When a pool robot's pump stops, the dirt in its basket must not fall back out through the inlet. Design the valve that shuts the inlet by itself and opens with the flow, about 11.5 m³/h upward.

The inlet ends in a level plastic plate 2 mm thick, with a port 162 mm wide and 18 mm long. A row of four 4 mm holes, 48 mm apart and centred on the port, runs 4.5 mm ahead of the port's front edge. Above the plate there is room to swing up by 70°. Leaves, sand and chlorinated water pass all day, and the owner may want to replace the part by hand. 20,000 are needed each year.

A pivot would jam with sand, so the valve is one sheet of silicone that bends along its front edge. Silicone stays supple in chlorinated water.

The sheet is 172 × 31 mm. It overlaps the port by 5 mm at each end and 3.5 mm at the free edge, enough to lie on the plate when the flow stops. Water passes the port at 0.0032 / (0.162 × 0.018) = 1.1 m/s and has to lift it. Stiffness grows with the cube of thickness, so I keep to 1.5 mm; 3 mm would be eight times as stiff. How far it opens has to be tested.

Four mushroom plugs are moulded on. Their 3.9 mm stems fill the holes, and their 5.2 mm heads hold without screws. The heads taper to 2.4 mm, but the taper alone would leave nothing to grip: a head meets the edge of its hole when its tip is only 1.4 mm deep, 0.6 mm short of the plate's underside. So each tip runs on into a tail 2.4 mm thick and 15 mm long, of which 14 mm then stands out below to pull by. Once the head is through, the tail is cut off at the tip, so that it doesn't catch leaves in the inlet. The mould is fed at the fixed edge, where a gate mark cannot spoil the seal, and the plugs strip out of its core.

The part in CadQuery (millimetres):

```python
"""Intake flap. Its sealing face lies on z = 0, the top of the plate; the plugs go down through the plate. The origin is the middle of the row of holes, and y runs from there toward the port."""

import cadquery as cq

INTAKE_W = 170
BASKET_T = 2
FLAP_T = 1.5
PLUG_HOLE_D = 4
PLUG_TAIL_L = 15  # to pull a plug through by; cut off once it is in
FLAP_PLUG_PITCH = 48
FLAP_PLUGS = 4


def flap_plug(wall):
    """A mushroom under a flap, pulled through a hole in a wall by its tail."""
    stem = PLUG_HOLE_D / 2 - 0.05
    return (
        cq.Workplane("XZ")
        .polyline([
            (0, 0.5),
            (stem, 0.5),
            (stem, -wall),
            (2.6, -wall),
            (2.6, -wall - 0.5),
            (1.2, -wall - 3),
            (1.2, -wall - 3 - PLUG_TAIL_L),
            (0, -wall - 3 - PLUG_TAIL_L),
        ])
        .close()
        .revolve(360, (0, 0, 0), (0, 1, 0))
    )


plug = flap_plug(BASKET_T + 0.05).val()
plugs = (
    cq.Workplane("XY")
    .rarray(FLAP_PLUG_PITCH, 1, FLAP_PLUGS, 1)
    .eachpoint(lambda loc: plug.moved(loc))
)

flap = (
    cq.Workplane("XY")
    .center(0, (26 - 5) / 2)
    .rect(INTAKE_W + 2, 26 + 5)
    .extrude(FLAP_T)
    .edges("|Z")
    .fillet(5)
    .union(plugs)
)

result = flap
```
